This part links a robot's roll spindle to its wrist unit and houses two motors. Datum: the spindle's end face and axis; x forward, y left, z up, in mm.

- Spindle: 78 spigot, 46 bore; on a 62 circle, eight M6 threads and, above and below the axis, a 6 mm hole and a slot for two dowels pressed into this part. A steel ring, 75 × 46 × 4, lies under the screws' heads.
- Mastering gauge: its 4 mm pin enters this part from above, at x = 7, y = 0.
- Wrist unit: joint face at x = 408, 176 wide (y −58 to 118) and 180 high. M6 screws at (y, z) = (34, ±79), (−6, ±74), (−47, 0); 6 mm dowels at (−36, ±48).
- From that face two motors, 58 mm round behind 60 mm square flanges (7 thick, corners rounded to 79 across), reach 112 back, plus plugs, at (55, 32) and (58, −30). A 50 mm tube runs on the axis.
- A 6 mm lead leaves on the left. Leaked oil must be drainable, and air must breathe.
- Bending at the spindle: 260 N m, doubled in motion; torque 160 N m.
- Every kilogram loads the shoulder.
- 300 a year; sparks and dust.

A light closed shell must widen from a round neck to a lopsided end, because both motors lie on one side of the tube. A sand casting in A356 with one core gives that; 300 a year would not repay a die.

The wall is 6 mm. The neck, about 97 mm across, is the weakest section: 260 N m / 37 cm³ = 7 MPa, or 14 MPa in motion. From there the faceted body grows to the wrist unit's outline.

At the neck a 14 mm floor takes the eight screws from inside, so nothing is needed outside. Its 78 mm socket is 5 mm deep and centres on the spigot; the floor's inner face is turned flat for the ring under the screws' heads.

Round the front rim, 18 mm bosses hold threads and dowel holes. The second dowel's hole is a slot, so the pair's spacing may vary. The side wall has a grommet hole for the lead, an M10 × 1 drain near the front and a 6 mm vent hole.

The part in FreeCAD (millimetres):

```python
"""Forearm. Here x = 0 lies 240 mm behind the spindle's end face."""

import math
import FreeCAD as App
import Part
from FreeCAD import Vector

POINT, JIG_POINT = 140, 118  # point angles of the machines' carbide drills, and of the twist drills in a jig
PITCH = {2.5: 0.45, 3: 0.5, 4: 0.7, 5: 0.8, 6: 1, 8: 1.25, 10: 1.5, 12: 1.75, 16: 2}
CLEAR = {2.5: 2.9, 3: 3.4, 4: 4.5, 5: 5.5, 6: 6.6, 8: 9, 10: 11, 12: 13.5, 16: 17.5}
FIT = 0.5  # lead-in of a bore that is finished to H7
STOCK, VENT = 3, 6
DOWEL, DOWEL_ROOM = (6, 16), 9  # pressed in by half its length; depth of the hole that it enters
DOWEL_SLOT = (0.02, 2)  # play across and along the slot for the second dowel of a pair: it only clocks the piece, whatever the pair's distance
CENTRE = [(0, 0)]


def polar(radius, angle, u=0, v=0):
    return u + radius * math.cos(math.radians(angle)), v + radius * math.sin(math.radians(angle))


def circle(diameter, count):
    """A bolt circle; the holes straddle the u axis."""
    return [polar(diameter / 2, 180 / count + k * 360 / count) for k in range(count)]


def both(*spots):
    return [(u, way * v) for u, v in spots for way in (1, -1)]


def seat(side, level, u=0, v=0):
    """A place on the face that looks toward side, with z pointing out of it."""
    point, normal = {
        "X": (Vector(level, u, v), Vector(1, 0, 0)),
        "Y": (Vector(u, level, v), Vector(0, 1, 0)),
        "Z": (Vector(u, v, level), Vector(0, 0, 1)),
    }[side[1]]
    return App.Placement(point, App.Rotation(Vector(0, 0, 1), normal * int(side[0] + "1")))


def seats(side, level, spots):
    return [seat(side, level, *spot) for spot in spots]


def turn(points, places):
    """Revolves a half section about z at each place."""
    outline = [Vector(radius, 0, z) for radius, z in points]
    round_body = Part.Face(Part.makePolygon(outline + outline[:1])).revolve(Vector(0, 0, 0), Vector(0, 0, 1), 360)
    return [round_body.transformed(place.toMatrix()) for place in places]


def holes(places, steps, point=0):
    """Cutters with steps of (diameter, depth) or (diameter, depth, lead-in), flat-floored unless a point angle is given."""
    points, top = [(0, 0)], 0
    for diameter, depth, *lead in steps:
        radius = diameter / 2
        points += [(radius + lead[0], -top), (radius, -top - lead[0])] if lead else [(radius, -top)]
        points.append((radius, -depth))
        top = depth
    tip = radius / math.tan(math.radians(point / 2)) if point else 0
    return turn(points + [(0, -top - tip)], places)


def bored(side, level, spots, *steps):
    """Flat-floored steps of (diameter, depth), or (diameter, depth, FIT)."""
    return holes(seats(side, level, spots), steps)


def cleared(side, level, spots, size, depth):
    """Clearance holes for screws."""
    return holes(seats(side, level, spots), [(CLEAR[size], depth)], POINT)


def tapped(side, level, spots, size, depth, pitch=0, runout=3):
    """The drill goes runout pitches deeper than the tap."""
    pitch = pitch or PITCH[size]
    return holes(seats(side, level, spots), [(size, depth), (round(size - pitch, 2), depth + runout * pitch)], POINT)


def reamed(side, level, spots, diameter, depth):
    return holes(seats(side, level, spots), [(diameter, depth), (diameter - 0.2, depth + 1)], POINT)


def jig_reamed(side, level, spots, diameter, depth):
    return holes(seats(side, level, spots), [(diameter, depth)], JIG_POINT)


def hole_and_slot(side, level, pair, depth, diameter=DOWEL[0]):
    """A reamed hole for the first dowel of a pair, and for the second a slot that points at it."""
    width, length = (diameter + play for play in DOWEL_SLOT)
    first, second = seats(side, level, pair)
    inward = second.Rotation.multVec(Vector(0, 0, -1))
    centre = second.Base
    along = (centre - first.Base).normalize()
    out = along.cross(inward) * (width / 2)
    reach, tip = along * ((length - width) / 2), along * (length / 2)
    a, b, c, d = centre + reach + out, centre + reach - out, centre - reach - out, centre - reach + out
    outline = [Part.Arc(a, centre + tip, b), Part.LineSegment(b, c), Part.Arc(c, centre - tip, d), Part.LineSegment(d, a)]
    slot = Part.Face(Part.Wire([curve.toShape() for curve in outline])).extrude(inward * depth)
    return reamed(side, level, pair[:1], diameter, depth) + [slot]


def zero_hole(side, level, at):
    """At a joint's zero, the two pins of the mastering gauge enter such a hole in each of its links."""
    return jig_reamed(side, level, [at], 4, 6)


def vent(at, way, wall):
    """A hole for a membrane vent, square to a slanted wall."""
    frame = App.Placement(Vector(*at), App.Rotation(Vector(0, 0, 1), Vector(*way)))
    return holes([frame * seat("+Z", 1)], [(VENT, wall + 3)], POINT)


def inset(corners, by):
    """An anticlockwise outline of (u, v, length of the corner's rounding), moved inward."""
    out = []
    for a, b, c in zip(corners[-1:] + corners, corners, corners[1:] + corners[:1]):
        first, second = math.atan2(b[1] - a[1], b[0] - a[0]), math.atan2(c[1] - b[1], c[0] - b[0])
        half = ((second - first + math.pi) % math.tau - math.pi) / 2
        out.append((*polar(by / math.cos(half), math.degrees(first + half) + 90, *b[:2]), max(b[2] - by * math.tan(half), 2)))
    return out


def mirrored(half):
    return half + [(u, -v, r) for u, v, r in half[::-1]]


BEARING_BORE = 80  # 7816
PLUG = (10, 1, 8)  # grease and oil plugs, DIN 908 M10x1
PASSAGE = 46
SPINDLE_END = 240
SPINDLE_HOLES = circle(62, 8)
SPINDLE_DOWELS = circle(62, 2)
NECK_X = SPINDLE_END - 5
NECK_FLOOR = SPINDLE_END + 14
FOREARM_END = 648
FOREARM_WALL = 6
SECTION = mirrored([(118, 44, 10), (60, 90, 13), (30, 90, 13), (-14, 85, 14), (-58, 42, 14)])  # (y, z, rounding) at the joint face
NECK = mirrored([(*polar(51, 18 + 36 * k), 15) for k in range(5)])
FOREARM_SKIN = [(NECK_X - STOCK, NECK), (310, inset(NECK, -2.5)), (382, inset(SECTION, 5.5)), (FOREARM_END + STOCK, SECTION)]
CASE_SCREWS = [*both((34, 79), (-6, 74)), (-47, 0)]
CASE_DOWELS = both((-36, 48))
RIM_BOSS = (18, 34)
NECK_RING_OUTSIDE = 75
LEAD_AT, LEAD_Y = (424, -14), 112  # where the 6 mm lead leaves the forearm
DRAIN_AT, DRAIN_Y = (632, -24), 117
FOREARM_CUTS = [
    [Part.makeBox(STOCK, 184, 188, Vector(FOREARM_END, 30 - 184 / 2, -188 / 2))],  # joint face
    tapped("+X", FOREARM_END, CASE_SCREWS, 6, 16),  # wrist unit screws
    hole_and_slot("+X", FOREARM_END, CASE_DOWELS, DOWEL_ROOM),
    [Part.makeBox(STOCK, 108, 108, Vector(NECK_X - STOCK, -108 / 2, -108 / 2))],  # neck face
    bored("-X", NECK_X, CENTRE, (BEARING_BORE - 2, SPINDLE_END - NECK_X, FIT), (PASSAGE, NECK_FLOOR - NECK_X + 1)),  # spindle seat
    cleared("-X", SPINDLE_END, SPINDLE_HOLES, 6, NECK_FLOOR - SPINDLE_END),  # spindle screws
    jig_reamed("-X", SPINDLE_END, SPINDLE_DOWELS, DOWEL[0], DOWEL[1] / 2),  # dowels
    bored("-X", NECK_FLOOR, CENTRE, (NECK_RING_OUTSIDE + 1, STOCK + 1)),  # pressure ring seat
    bored("+Y", LEAD_Y + 4, [LEAD_AT], (20, 4), (12, 12)),  # grommet
    bored("+Y", DRAIN_Y + 2, [DRAIN_AT], (18, 2)),  # drain plug seat
    tapped("+Y", DRAIN_Y, [DRAIN_AT], PLUG[0], PLUG[2] + 1, PLUG[1]),  # drain plug
    zero_hole("+Z", 49.5, (247, 0)),
    vent((509, 104, -51.5), (0, 5, -6), FOREARM_WALL),
]


def rounded(x, corners):
    """A wire at x within (y, z, rounding): each corner is an arc that starts so far before it."""
    points, edges, ends = [Vector(x, u, v) for u, v, _ in corners], [], []
    for a, b, c, (_, _, length) in zip(points[-1:] + points, points, points[1:] + points[:1], corners):
        start, end = b + (a - b).normalize() * length, b + (c - b).normalize() * length
        chord = end - start
        middle = b + (start + chord * 0.5 - b) * (length / (length + chord.Length / 2))
        ends.append((start, middle, end))
    for (start, middle, end), (following, _, _) in zip(ends, ends[1:] + ends[:1]):
        edges.append(Part.Arc(start, middle, end).toShape())
        edges.append(Part.LineSegment(end, following).toShape())
    return Part.Wire(edges)


def skin(stations, ease, count):
    """A smooth solid through outlines at stations along x: straight between them, eased over each."""
    rows = [[level, *(value for corner in corners for value in corner)] for level, corners in stations]
    run = [0]
    for a, b in zip(rows, rows[1:]):
        run.append(run[-1] + math.hypot(b[0] - a[0], max(abs(q - p) for p, q in zip(a[1:], b[1:]))))
    rates = [[(q - p) / (t - s) for p, q in zip(a, b)] for a, b, s, t in zip(rows, rows[1:], run, run[1:])]
    sections = []
    for k in range(count):
        s = run[-1] * k / (count - 1)
        row = [value + rate * s for value, rate in zip(rows[0], rates[0])]
        for knee, before, after in zip(run[1:], rates, rates[1:]):
            half = min(ease, run[-1] - knee)
            past = max(s - knee, 0) if abs(s - knee) >= half else (s - knee + half) ** 2 / (4 * half)
            row = [value + (q - p) * past for value, p, q in zip(row, before, after)]
        sections.append(rounded(round(row[0], 6), list(zip(row[1::3], row[2::3], row[3::3]))))
    return Part.makeLoft(sections, True, False, False, 8)


def cast_forearm():
    return skin(FOREARM_SKIN, 30, 44)


def forearm_room():
    stations = [(NECK_FLOOR + STOCK - 1, NECK), (FOREARM_SKIN[1][0] + 4, FOREARM_SKIN[1][1]), (FOREARM_SKIN[2][0] + 4, FOREARM_SKIN[2][1]), (FOREARM_END + STOCK + 1, SECTION)]
    room = skin([(x, inset(corners, FOREARM_WALL)) for x, corners in stations], 30, 30)
    diameter, length = RIM_BOSS
    bosses = [Part.makeCylinder(diameter / 2, length + 2 * STOCK, Vector(FOREARM_END - length, y, z), Vector(1, 0, 0)) for y, z in CASE_SCREWS + CASE_DOWELS]
    return room.cut(bosses)


piece = cast_forearm().cut(forearm_room())
for cutters in FOREARM_CUTS:
    piece = piece.cut(cutters)

result = piece.removeSplitter()
Part.show(result)
```
